- Job: horizontal member of a welded steel cabinet that carries a robot arm. Four join the posts at the top, four at the bottom.
- Posts: 45 mm square, 712 mm long, 303 mm clear between them. The member is flush with both faces of the posts.
- A top plate lies on the upper four; the lower four stand on a floor plate. All are welded.
- At least 600 mm must stay clear in height between upper and lower members, for panels and a door.
- Load: the arm tilts the cabinet with up to 4,500 Nm. Over 348 mm between opposite members that is 13 kN, taken here as a vertical force at mid-length.
- The finished cabinet is powder coated; indoor use.
- Quantity: 480 a year.

A closed tube suits this member: it is stiff in bending and twist, welds flush to the posts and needs only a saw cut. I take S235 tube, 45 mm deep to match the posts and 40 mm high, with a 3 mm wall. Two of these heights leave 712 − 80 = 632 mm clear.

As a beam resting freely on the posts it sees 13,000 × 303 / 4 = 985,000 Nmm. With a section modulus of about 5,400 mm³ that is 182 MPa, below the 235 MPa yield. The welded ends and the neighbouring members lower it further.

The length is 303 mm, cut square. Welding closes both ends, so a 6 mm hole lets the hot air out. It sits in one 40 mm high side at mid-length and half height, where vertical bending gives no stress. Turned inward, it does not show.

The model, in CadQuery:

```python
"""Rail. Its length runs along z, with the origin at its centre; in the cabinet y points up and -x inward."""

import cadquery as cq

CABINET = 393
POST = 45
RAIL_HIGH = 40
TUBE_WALL = 3
TUBE_CORNER = 4
VENT = 6
OPENING = CABINET - 2 * POST

wide = POST
high = RAIL_HIGH
long = OPENING

bore = (
    cq.Workplane("XY")
    .box(wide - 2 * TUBE_WALL, high - 2 * TUBE_WALL, long)
    .edges("|Z")
    .fillet(TUBE_CORNER - TUBE_WALL)
)
vent = cq.Workplane("YZ", origin=(-wide / 2, 0, 0)).circle(VENT / 2).extrude(TUBE_WALL)

result = (
    cq.Workplane("XY")
    .box(wide, high, long)
    .edges("|Z")
    .fillet(TUBE_CORNER)
    .cut(bore)
    .cut(vent)
)
```
